An electronics drawer of about 5 kg stands on a deck inside a robot's aluminium column, and two of these pieces, one near its foot and one near its top, hold its back to the wall. The column's bore is 149 mm. The drawer's flat back stands 60 mm from the column's axis and has a vertical rib on its centreline, 14 wide at the root, 10 at the tip and 2.5 high, which should guide the drawer sideways as it slides home. Two M4 x 10 screws per piece, 21.5 mm either side of the rib, come through 4 mm of the drawer's back from the door opposite. When the robot is shipped lying down, each piece bears about 25 N. 240 a year.

The piece fills the gap between a round wall and a flat back, so its outline is a segment of a circle with the thin tips cut off. I laser-cut it from 8 mm 5052 plate, which can be welded into the column.

- The arc's diameter is 148.7, which leaves 0.15 mm to the bore for the weld.
- The flat is 64 wide and carries both screws with 8.5 mm of metal outside each thread.
- The notch is the rib's shape with 0.3 mm of play, so its sloping sides lead the drawer in.
- The M4 threads enter the plate's edge. At 8 mm thick it keeps 2 mm on either side of them.
- The threads are 7.2 deep for 6 mm of screw, and blind, so they don't reach the wall.

They are tapped after welding, when the piece has stopped moving.

The part in FreeCAD (millimetres):

```python
"""Cleat. Welded to the wall across from the door, and tapped afterwards."""

import math

import FreeCAD as App
import Part
from FreeCAD import Vector

PITCH = {3: 0.5, 4: 0.7, 5: 0.8, 6: 1.0, 8: 1.25, 10: 1.5}
COLUMN_D, COLUMN_WALL = 165, 8
COLUMN_BORE = COLUMN_D - 2 * COLUMN_WALL
WELD_GAP = 0.15
FAN_DECK_D = COLUMN_BORE - 2 * WELD_GAP
HEAT_SINK_D = 96
HEAT_SINK_Y = -12
HEAT_SINK_BACK = HEAT_SINK_Y - HEAT_SINK_D / 2
RIB_ROOT = 14
RIB_TIP = 10
RIB_H = 2.5
RIB_PLAY = 0.3
CLEAT_W = 64
CLEAT_T = 8
CLEAT_THREAD = 7.2
CLEAT_SCREW_X = 21.5


def drill_depth(size, depth):
    """The full depth of the tap drill under a blind thread."""
    return abs(depth) + 2 * PITCH[size]


def rib_outline(play=0.0):
    root, tip, y = RIB_ROOT / 2 + play, RIB_TIP / 2 + play, HEAT_SINK_BACK - RIB_H - play
    return (-root, HEAT_SINK_BACK), (-tip, y), (tip, y), (root, HEAT_SINK_BACK)


def on_back(y, z):
    """The places of two of the drawer's screws; their z points to the door."""
    turn = App.Rotation(Vector(1, 0, 0), -90)
    return [App.Placement(Vector(side * CLEAT_SCREW_X, y, z), turn) for side in (-1, 1)]


def cleat_outline():
    r, x = FAN_DECK_D / 2, CLEAT_W / 2
    y = -math.sqrt(r**2 - x**2)
    points = [(-x, y), (-x, HEAT_SINK_BACK), *rib_outline(RIB_PLAY), (x, HEAT_SINK_BACK), (x, y)]
    sides = Part.makePolygon([Vector(px, py, 0) for px, py in points])
    arc = Part.Arc(Vector(x, y, 0), Vector(0, -r, 0), Vector(-x, y, 0)).toShape()
    return Part.Face(Part.Wire(sides.Edges + [arc]))


cleat = cleat_outline().extrude(Vector(0, 0, CLEAT_T))
for place in on_back(HEAT_SINK_BACK, CLEAT_T / 2):
    thread = Part.makeCylinder(4 / 2, CLEAT_THREAD, Vector(0, 0, 0), Vector(0, 0, -1))  # M4
    drill = Part.makeCylinder(
        (4 - PITCH[4]) / 2, drill_depth(4, CLEAT_THREAD), Vector(0, 0, 0), Vector(0, 0, -1)
    )
    cleat = cleat.cut(thread.transformed(place.toMatrix()))
    cleat = cleat.cut(drill.transformed(place.toMatrix()))

result = cleat.removeSplitter()
Part.show(result)
```
